- Stiffens the open back end of an oven cabinet and gives the removable back cover something to screw to.
- Datum, mm: x from the centreline, y back from the cabinet's front, z above the bench.
- Shell around it: 327.6 wide inside, roof underside at z 366.8, inside top corners R17.8, rear edge at y 356. Its bottom flanges are folded inward, and their bends end at z 14.4.
- Back cover: flat, 1 kg, 4 mm holes at (x ±90, z 356), (±153, 240) and (±153, 45). It must lie wholly within the shell's rear edge.
- The cabinet is lowered over an insulated chamber 280 wide and up to z 341.5, which reaches back to y 352. This frame goes down with it.
- An insulation plug 228 wide is pulled out to the rear for service.
- Dry, warm air. 400 a year.

The frame has to leave the back open and still hold a cover, so it is two posts and a lintel of angle section. All three are folded from one laser-cut blank of 1.21 mm DC01, which keeps the screw holes in one flat face. It is spot-welded into the shell and powder coated with it.

The flat face is 19 mm wide. That leaves an opening 289.6 mm wide and up to z 347.8, so the frame passes the insulation with 4.8 mm at each side and 6 mm above.

The flanges point forward and are 16 mm deep, which gives about 13.5 mm of flat for the spot welds. They stop 20 mm short of the top corners, because a straight flange would foul the shell's R17.8. The posts start at z 15, just above the bends of the shell's bottom flanges.

The face sits at y 353.5, 2.5 mm inside the shell's edge, so a thin cover lies within it. Six 2.7 mm pilot holes take 3.5 mm tapping screws.

The part in CadQuery (millimetres):

```python
"""Rear frame."""

import cadquery as cq

T = 1.21
PILOT = 2.7
WIDTH = 330
TOP = 368
BOTTOM = 12
BACK_SCREWS = [(s * x, z) for s in (-1, 1) for x, z in ((90, 356), (153, 240), (153, 45))]


def folded(plane, corner, left, down, t):
    """Section of folded sheet with its outside corner at the upper right; the outer radius is 2 t."""
    x, y = corner
    r = 2 * t
    return (
        plane.moveTo(x, y - down)
        .lineTo(x, y - r)
        .tangentArcPoint((x - r, y), relative=False)
        .lineTo(x - left, y)
        .lineTo(x - left, y - t)
        .lineTo(x - r, y - t)
        .tangentArcPoint((x - t, y - r), relative=False)
        .lineTo(x - t, y - down)
        .close()
    )


def pierced(plane, places, d, reach=3):
    """Round holes through the sheet that lies on the plane."""
    return cq.Workplane(plane).pushPoints(places).circle(d / 2).extrude(reach, both=True)


def arch(width, bottom, top, radius, t):
    """An upright plate with two round top corners."""
    return (
        cq.Workplane("XZ")
        .center(0, (bottom + top) / 2)
        .rect(width, top - bottom)
        .extrude(t)
        .edges("|Y")
        .edges(">Z")
        .fillet(radius)
    )


def angle_frame(width, bottom, top, leg, flange, corner):
    """Two posts and a lintel of angle section, folded from one blank: the flat is at y = 0, the flanges point forward."""
    x, neck = width / 2, 2.6 * T
    flat = arch(width - 2 * neck, bottom, top - neck, corner - neck, T).cut(
        arch(width - 2 * leg, bottom, top - leg, 3, T)
    )
    post = folded(
        cq.Workplane("XY", origin=(0, 0, bottom)), (x, 0), neck, flange, T
    ).extrude(top - corner - bottom)
    lintel = folded(cq.Workplane("YZ"), (0, top), flange, neck, T).extrude(x - corner, both=True)
    return flat.union(post).union(post.mirror("YZ")).union(lintel)


frame = angle_frame(WIDTH - 2 * T, BOTTOM + 3, TOP - T, 19, 16, 20)
frame = frame.cut(pierced("XZ", BACK_SCREWS, PILOT))

result = frame
```
